We need the body that binds a wind generator's winding together and passes its torque to a fixed hub. Heights are from its mid-plane, radii from the axis.

- Nine coils, 8.7 mm thick, span radii 31.5 to 74 mm, with 0.3 mm glass cloth on each side.
- Coated wire links circle them at radius 75.4 mm, reaching 4.45 mm above and below.
- Magnets turn on both sides out to radius 71.5 mm, with faces at ±5.85 mm. Beyond them a cage turns at ±6.85 mm, and the housing at radius 79.4 mm.
- The hub's sleeve is 41 mm across. Six bushes, 7.9 mm thick, stand round it on a 56 mm circle at 80° to 280°, from -5.35 to 4.65 mm.
- Three 2.6 mm leads leave at 0°, 1.3 mm below mid-plane. They must stand up beside the sleeve while the stator slides on.

Braking takes 50 N m, and the winding sheds up to 55 W. Yearly need: 3,000.

Epoxy neither conducts nor attracts the magnets, so the body adds no eddy loss and no cogging. It is potted under vacuum in a shut mould, in one pour, so that the resin soaks the cloths and fills the space between coils, links and bushes.

The disc is 9.3 mm thick: the coils and both cloths, with 1.2 mm of air to the magnets on each side. That leaves the links 0.2 mm of cover, so outside 145.5 mm diameter, clear of the magnets, the rim thickens to 11.3 mm. It covers the links by 1.2 mm and stays 1.2 mm from the cage. At 156 mm across it runs 1.4 mm inside the housing.

The 41.4 mm bore slides over the sleeve. A notch 20 mm wide reaches out to 27.5 mm radius and gives the leads 7 mm beside the sleeve.

Braking loads each bush with 50 / (6 × 0.028) = 298 N on average, or about 4 MPa on the resin.

The part in FreeCAD (millimetres):

```python
"""Stator casting."""

import math
import FreeCAD as App
import Part
from FreeCAD import Vector

X, Z = Vector(1, 0, 0), Vector(0, 0, 1)
OVER = App.Placement(Vector(), App.Rotation(X, 180))
STATOR_T = 9.3
STATOR_D, STATOR_PLAY = 156, 0.2
BEAD_BORE, BEAD_T, BEAD_R = 145.5, STATOR_T + 2, 1  # outside the magnets the rim is thicker, and covers the links and their joints by 1.2
COILS = 9
COIL_STRIP = (1.4, 0.5)
COIL_STRANDS = 3  # narrow strips in hand, edge to edge, against eddy currents; they are joined at the coil's ends only, and the same one lies uppermost in both layers, which evens their voltages
COIL_PITCH = 360 / COILS
CLOTH_T, CLOTH_D, CLOTH_BORE = 0.3, BEAD_BORE, 68  # the cloths keep the coils off the mould
FEED_W, FEED_END = 2, 48  # through a notch in each cloth, the resin runs over a coil's nose into its eye
COIL_LEG, COIL_T = 11.7, STATOR_T - 2 * CLOTH_T
EYE_R, EYE_IN, EYE_OUT, EYE_SPREAD = 3, 46.2, 59.1, 4.7  # the winding former: three pins
WIRE_D, LINK_COAT, LINK_R, LINK_BEND = 1.7, 0.1, 75.4, 10  # links round the rim, insulated up to their laps
LINK_Z, LEAD_Z = 3.5, -1.3  # current enters each coil by its lower layer and leaves by its upper one, so each series link slopes down
LINK_SPAN = 3 * COIL_PITCH
LINK_SLOPE = math.degrees(math.atan(LINK_Z / LINK_R / math.sin(math.radians(LINK_SPAN / 2))))
SOLDERED = 0.03  # each link is soldered along the bared outer turn of one layer, and sinks this far into the coil
LEAD_D, STRANDS_D, LEAD_GRIP, LEAD_LAP = 2.6, 2.2, 3, 7  # each lead is lapped on the end of its coil's own strip, bound with wire and soldered; the resin grips its etched jacket
SIDE_LEAD_X = 24.5
STRIP_BEND = 2
NOTCH_X, NOTCH_W, NOTCH_R = 27.5, 20, 1.5  # the leads stand up in this notch, bent to twice their diameter, while the stator slides on; a draw wire then takes them down the open shaft
STATOR_CIRCLE, STATOR_SCREW_ANGLES = 56, [k * COIL_PITCH for k in range(2, 8)]  # between the coils' noses, where no lead is, so the stator fits one way only
BUSH_D, BUSH_L, BUSH_WAIST_D, BUSH_WAIST = 7.938, 10, 7, 2  # screwed to the hub, metal on metal, the bushes take the brake's torque: 420 N at most on one, 6 MPa on the resin
STATOR_SEAT = STATOR_T / 2 - BUSH_L
SLEEVE_D = 41


def polar(r, angle, z=0.0):
    return Vector(r * math.cos(math.radians(angle)), r * math.sin(math.radians(angle)), z)


def lean(height, angle):
    return height * math.tan(math.radians(angle))


def turn(angle, axis=Z):
    return App.Placement(Vector(), App.Rotation(axis, angle))


def placed(shape, place):
    return shape.transformed(place.toMatrix())


def line(a, b):
    return Part.LineSegment(a, b).toShape()


def arc(a, b, c):
    return Part.Arc(a, b, c).toShape()


def round_the_former(reach, height):
    pins = [Vector(EYE_IN, 0, 0), Vector(EYE_OUT, -EYE_SPREAD, 0), Vector(EYE_OUT, EYE_SPREAD, 0)]
    outline = Part.Face(Part.makePolygon(pins + pins[:1])).makeOffset2D(reach)
    return outline.translated(Vector(0, 0, -height / 2)).extrude(Vector(0, 0, height))


def make_coil():
    return round_the_former(EYE_R + COIL_LEG, COIL_T).cut(round_the_former(EYE_R, 2 * STATOR_T))


def lead_ends():
    """Where the leads of U, V and W come out of the resin into the notch, and their ways into the resin."""
    return [(Vector(SIDE_LEAD_X, -NOTCH_W / 2, LEAD_Z), Vector(0, -1, 0)),
            (Vector(NOTCH_X, 0, LEAD_Z), Vector(1, 0, 0)),
            (Vector(SIDE_LEAD_X, NOTCH_W / 2, LEAD_Z), Vector(0, 1, 0))]


def bent_strip(start, knee, end, thick):
    """Outline of a strip on edge, bent once; its middle line runs through the points."""
    a, b = (start - knee).normalize(), (end - knee).normalize()
    half = a.getAngle(b) / 2
    inward = (a + b).normalize()
    centre = knee + inward * (STRIP_BEND / math.sin(half))
    foot = STRIP_BEND / math.tan(half)
    out_a = (knee + a * foot - centre).normalize()
    out_b = (knee + b * foot - centre).normalize()
    p, q = ([start + out_a * s,
             centre + out_a * (STRIP_BEND + s),
             centre - inward * (STRIP_BEND + s),
             centre + out_b * (STRIP_BEND + s),
             end + out_b * s] for s in (-thick / 2, thick / 2))
    return Part.Wire([line(p[0], p[1]), arc(p[1], p[2], p[3]), line(p[3], p[4]), line(p[4], q[4]),
                      line(q[4], q[3]), arc(q[3], q[2], q[1]), line(q[1], q[0]), line(q[0], p[0])])


def first_coil(k):
    """The strip of its lower layer runs on from the flank, between two coils' noses, and ends along the lead."""
    wide, thick = COIL_STRIP
    way, beside = k - 1, (STRANDS_D + thick) / 2
    start = turn(way * COIL_PITCH).multVec(Vector(EYE_IN, beside, 0))
    if way:
        x = SIDE_LEAD_X + beside
        knee = Vector(x, start.y - lean(start.x - x, way * COIL_PITCH), 0)
        outline = bent_strip(start, knee, Vector(x, way * (NOTCH_W / 2 + LEAD_GRIP), 0), thick)
    else:
        end, side = Vector(NOTCH_X + LEAD_GRIP, beside, 0), Vector(0, thick / 2, 0)
        outline = Part.makePolygon([end - side, start - side, start + side, end + side, end - side])
    strip = Part.Face(outline).extrude(Vector(0, 0, COIL_STRANDS * wide))
    return placed(make_coil(), COIL_PLACES[k]).fuse(strip.translated(Vector(0, 0, -COIL_T / 2)))


def cloth_bore():
    notch = ((CLOTH_BORE / 2, -1), (FEED_END, -1), (FEED_END, 1), (CLOTH_BORE / 2, 1))
    return [place.multVec(Vector(x, s * FEED_W / 2, 0)) for place in COIL_PLACES for x, s in notch]


def make_stator_cloth():
    points = cloth_bore()
    bore = Part.Face(Part.makePolygon(points + points[:1])).extrude(Vector(0, 0, CLOTH_T))
    return Part.makeCylinder(CLOTH_D / 2, CLOTH_T).cut(bore)


def make_stator_bush():
    """The waist keys it in the resin."""
    head = (BUSH_L - BUSH_WAIST) / 2
    waist = Part.makeCylinder(BUSH_WAIST_D / 2, BUSH_L)
    heads = [Part.makeCylinder(BUSH_D / 2, head, Vector(0, 0, z)) for z in (0, head + BUSH_WAIST)]
    return waist.multiFuse(heads).removeSplitter()


def bent_wire(path, d=WIRE_D):
    first = path.Edges[0]
    start, ahead = first.valueAt(first.FirstParameter), first.tangentAt(first.FirstParameter)
    profile = Part.Wire(Part.makeCircle(d / 2))
    profile.Placement = App.Placement(start, App.Rotation(Z, ahead.cross(Z), ahead, "ZXY"))
    return path.makePipeShell([profile], True, False)


def link_path(span, slope=0.0):
    """Lapped along the back of the coil on +x, round the rim, and lapped on the coil that stands span degrees on. It is bent flat, and wider by what its slope takes."""
    back = EYE_OUT + EYE_R + COIL_LEG + WIRE_D / 2 - SOLDERED
    chord, wider = polar(1, span / 2 + 90), 1 / math.cos(math.radians(slope)) - 1
    start, knee = (p + chord * (p.dot(chord) * wider)
                   for p in (Vector(back, WIRE_D / 2, 0), Vector(back, math.sqrt(LINK_R**2 - back**2), 0)))

    def far(p):
        return turn(span).multVec(Vector(p.x, -p.y, 0))

    middle = polar(LINK_R, span / 2)
    rim = Part.Circle(knee, middle, far(knee))

    # the bend touches the lap and the rim's arc from inside
    ahead = (knee - start).normalize()
    inward = Vector(-ahead.y, ahead.x, 0)
    offset = start + inward * LINK_BEND - rim.Center
    along = offset.dot(ahead)
    run = math.sqrt(along**2 - offset.dot(offset) + (rim.Radius - LINK_BEND)**2) - along
    centre = start + inward * LINK_BEND + ahead * run
    outward = (centre - rim.Center).normalize()
    a = start + ahead * run
    b = centre + (outward - inward).normalize() * LINK_BEND
    c = centre + outward * LINK_BEND
    return Part.Wire([line(start, a), arc(a, b, c), arc(c, middle, far(c)),
                      arc(far(c), far(b), far(a)), line(far(a), far(start))])


COIL_PLACES = [turn((k - 0.5) * COIL_PITCH) for k in range(COILS)]
SERIES_PLACES = [place * turn(LINK_SPAN / 2) * turn(-LINK_SLOPE, X) * turn(-LINK_SPAN / 2) for place in COIL_PLACES[:-3]]  # from z = +LINK_Z to -LINK_Z
STAR_PLACES = [App.Placement(Vector(0, 0, LINK_Z), App.Rotation()) * place for place in COIL_PLACES[-3:-1]]
CLOTH_PLACES = [face * App.Placement(Vector(0, 0, STATOR_T / 2 - CLOTH_T), App.Rotation()) for face in (OVER, App.Placement())]
BUSH_PLACES = [App.Placement(polar(STATOR_CIRCLE / 2, angle, STATOR_SEAT), App.Rotation()) for angle in STATOR_SCREW_ANGLES]


def stator_inserts():
    """All that lies in the mould: coils, coated links, the leads' ends with their joints, bushes and cloths."""
    coil, bush, cloth = make_coil(), make_stator_bush(), make_stator_cloth()
    series, star = (bent_wire(path, WIRE_D + 2 * LINK_COAT) for path in (link_path(LINK_SPAN, LINK_SLOPE), link_path(COIL_PITCH)))
    return [*(first_coil(k) if k < 3 else placed(coil, place) for k, place in enumerate(COIL_PLACES)),
            *(placed(series, place) for place in SERIES_PLACES), *(placed(star, place) for place in STAR_PLACES),
            *(Part.makeCylinder(LEAD_D / 2, LEAD_GRIP + LEAD_LAP, point, way) for point, way in lead_ends()),
            *(placed(bush, place) for place in BUSH_PLACES), *(placed(cloth, place) for place in CLOTH_PLACES)]


def make_blank():
    """The disc with its beaded rim, turned in one piece."""
    inner, outer, top = BEAD_BORE / 2, STATOR_D / 2, BEAD_T / 2
    side = top - BEAD_R
    mid = BEAD_R * (1 - math.sqrt(0.5))

    def at(r, z):
        return Vector(r, 0, z)

    profile = Part.Wire([
        line(at(0, -side), at(inner, -side)),
        arc(at(inner, -side), at(inner + mid, mid - top), at(inner + BEAD_R, -top)),
        line(at(inner + BEAD_R, -top), at(outer - BEAD_R, -top)),
        arc(at(outer - BEAD_R, -top), at(outer - mid, mid - top), at(outer, -side)),
        line(at(outer, -side), at(outer, side)),
        arc(at(outer, side), at(outer - mid, top - mid), at(outer - BEAD_R, top)),
        line(at(outer - BEAD_R, top), at(inner + BEAD_R, top)),
        arc(at(inner + BEAD_R, top), at(inner + mid, top - mid), at(inner, side)),
        line(at(inner, side), at(0, side)),
        line(at(0, side), at(0, -side)),
    ])
    return Part.Face(profile).revolve(Vector(), Z, 360)


bore = Part.makeCylinder(SLEEVE_D / 2 + STATOR_PLAY, 2 * STATOR_T, Vector(0, 0, -STATOR_T))
notch = Part.makeBox(NOTCH_X, NOTCH_W, 2 * STATOR_T, Vector(0, -NOTCH_W / 2, -STATOR_T))
bore = bore.fuse(notch).removeSplitter()
bore = bore.makeFillet(NOTCH_R, [e for e in bore.Edges if e.BoundBox.ZLength > STATOR_T])

stator = make_blank().cut(bore)
stator = stator.cut(stator_inserts()).removeSplitter()

result = stator
Part.show(result)
```
